Five places under the 8 mm deck of a wet grinder need a post hanging down: three hold the chuck's motor plate, and two each hold the fixed pivot of an air cylinder. I would like one part for all, 300 a year.

The mounting face must lie 57.6 mm below the deck's underside. At each place the deck has a 6.6 mm hole, countersunk from above for an M6 screw that reaches 12 mm below the deck. At the lower end an M6 screw enters by up to 12.4 mm.

The worst tipping load is the cylinder's 157 N, sideways, 8 mm below the mounting face. Water stands on the deck over the screw heads, and none of it may creep down the hole onto the drives. A radius of 25 mm is free around each place, except at the foot of the two cylinder pivots: there the cylinder's end cap swings round the pillar's axis only 11 mm away from it, and reaches 5.5 mm up past the mounting face.

Sideways load tries to tip the pillar on the deck, so its foot should be broad. With 157 N at 65.6 mm the moment is 10.3 N m; a 20 mm bar, bearing at 9.5 mm radius inside its chamfer, asks about 1.1 kN of the M6 screw, which it holds easily. Much broader it cannot be: at 10 mm radius it clears the cylinder's end cap by 1 mm.

Bright 304 bar of that diameter needs no turning outside. It is faced to 57.6 mm, chamfered 0.5 mm, and tapped M6 by 14 mm deep at both ends, which takes either screw without bottoming.

The top also has a recess, 14 mm across and 1.15 mm deep, for an 11 x 1.5 O-ring. Tightening squeezes the ring by 0.35 mm round the screw hole, while the metal rim outside it still seats hard on the deck. So the seal does not soften the joint.

The model, in build123d:

```python
"""Pillar. Its lower mounting face lies on z = 0; its top, on z = 57.6, meets the deck's underside."""

from functools import cache
from build123d import *

PITCH = {4: 0.7, 5: 0.8, 6: 1, 8: 1.25, 12: 1.75}
LEAD_IN = 0.5
PILLAR_D, PILLAR_L, PILLAR_TAP = 20, 57.6, 14
PILLAR_RING, PILLAR_GLAND = (11, 1.5), 1.15  # an O-ring in each pillar's top seals the screw's hole against the deck
UP, DOWN = (Align.CENTER, Align.CENTER, Align.MIN), (Align.CENTER, Align.CENTER, Align.MAX)


def facing(point, out):
    """A place on a face: its z points out of the work."""
    return Plane(origin=point, z_dir=out).location


def hole(d, depth):
    Cylinder(d / 2, depth, align=DOWN, mode=Mode.SUBTRACT)


def tapped(d, depth):
    """A blind metric thread, drilled three pitches deeper."""
    hole(d, depth)
    hole(round(d - PITCH[d], 1), depth + 3 * PITCH[d])


PILLAR_GLAND_D = PILLAR_RING[0] + 2 * PILLAR_RING[1]


@cache
def make_pillar():
    with BuildPart() as bar:
        Cylinder(PILLAR_D / 2, PILLAR_L, align=UP)
        chamfer(bar.edges().filter_by(GeomType.CIRCLE), LEAD_IN)
        with Locations((0, 0, PILLAR_L), facing((0, 0, 0), (0, 0, -1))):
            tapped(6, PILLAR_TAP)
        with Locations((0, 0, PILLAR_L)):
            hole(PILLAR_GLAND_D, PILLAR_GLAND)
    return bar.part


result = make_pillar()
```
